Inside a car jack's ratchet handle, a wheel passes the torque to the screw. The screw ends in a flat eye, 28 mm wide and 6.5 mm thick, over which the wheel is pushed by hand and pulled off again. The wheel turns in 33 mm holes in two plates, each 2 mm thick and 6 mm apart inside. A 5 mm thick pawl, pivoted 33 mm from the wheel's axis, engages it between radii of about 20 and 22 mm, with one tooth for each direction. Beside a kerb the handle has only 30° of swing. Lifting takes 42 N m, and a hard pull 100 N m. Production is 100,000 a year.

Every feature runs along the axis, so this wheel suits pressing from powder: the die forms the teeth, punches form the hubs, and a core rod forms the slot. It is then sintered and hardened. At 100,000 a year this spares cutting teeth and slot.

Eighteen teeth give a catch every 20°, inside the 30° of swing. Their gaps are symmetrical, so the wheel drives both ways. At 100 N m a tooth takes 100 / 0.0214 m = 4.7 kN; its root, 4.5 × 5.7 mm, sees about 180 MPa in shear, plus bending.

The toothed rim is 5.7 mm thick, 0.3 mm less than the space between the plates. The hubs are 32.7 mm across and run in the plates' holes. One stands 1 mm proud of its plate, with a chamfer.

The slot, 28.6 × 7.1 mm, leaves 0.6 mm each way, so the wheel slips on by hand. A smaller slot crosses it.

The part in FreeCAD (millimetres):

```python
"""Ratchet wheel."""

from math import radians, tan
import FreeCAD as App
import Part
from FreeCAD import Vector

RING_D = 28
RING_T = 6.5
WRENCH_T = 10
HUB_D = 32.7
HUB_PROUD = 1
HUB_CHAMFER = 0.6
HUB_LAND = 0.2  # the chamfer ends in a flat, so that its punch has no feather edge
SLOT, CROSS_SLOT, SLOT_R, SLOT_BORE = (RING_D + 0.6, RING_T + 0.6), (22, 4.5), 2, 14
WHEEL_T, WHEEL_TEETH, WHEEL_ROOT, WHEEL_TIP, WHEEL_GAP, WHEEL_FLANK, WHEEL_FILLET = 5.7, 18, 20.4, 22.4, 2.6, 20, 1.2


def upright_edges(shape):
    return [e for e in shape.Edges if abs(e.tangentAt(e.FirstParameter).z) > 0.99]


def wheel_teeth():
    depth = WHEEL_TIP + 1 - WHEEL_ROOT
    mouth = WHEEL_GAP / 2 + depth * tan(radians(WHEEL_FLANK))
    outline = Part.makePolygon([
        Vector(depth, mouth, -WHEEL_T),
        Vector(0, WHEEL_GAP / 2, -WHEEL_T),
        Vector(0, -WHEEL_GAP / 2, -WHEEL_T),
        Vector(depth, -mouth, -WHEEL_T),
        Vector(depth, mouth, -WHEEL_T),
    ])
    gap = Part.Face(outline).extrude(Vector(0, 0, 2 * WHEEL_T))
    root_edges = [e for e in upright_edges(gap) if abs(e.CenterOfMass.x) < 1e-6]
    gap = gap.makeFillet(WHEEL_FILLET, root_edges).translated(Vector(WHEEL_ROOT, 0, 0))
    gaps = [
        gap.rotated(Vector(0, 0, 0), Vector(0, 0, 1), i * 360 / WHEEL_TEETH)
        for i in range(WHEEL_TEETH)
    ]
    return Part.makeCylinder(WHEEL_TIP, WHEEL_T, Vector(0, 0, -WHEEL_T / 2)).cut(gaps)


def rounded_slot(length, width):
    slot = Part.makeBox(length, width, 2 * WRENCH_T, Vector(-length / 2, -width / 2, -WRENCH_T))
    return slot.makeFillet(SLOT_R, upright_edges(slot))


def wheel_slots():
    slot = rounded_slot(*SLOT)
    cross_slot = rounded_slot(*CROSS_SLOT[::-1])
    bore = Part.makeCylinder(SLOT_BORE / 2, 2 * WRENCH_T, Vector(0, 0, -WRENCH_T))
    return slot.multiFuse([cross_slot, bore]).removeSplitter()


hub_top = WRENCH_T / 2 + HUB_PROUD
hub = Part.makeCylinder(HUB_D / 2, hub_top - HUB_CHAMFER + WRENCH_T / 2, Vector(0, 0, -WRENCH_T / 2))
hub_rim = Part.makeCone(
    HUB_D / 2 - HUB_LAND,
    HUB_D / 2 - HUB_LAND - HUB_CHAMFER,
    HUB_CHAMFER,
    Vector(0, 0, hub_top - HUB_CHAMFER),
)

result = hub.multiFuse([hub_rim, wheel_teeth()]).cut(wheel_slots()).removeSplitter()
Part.show(result)
```
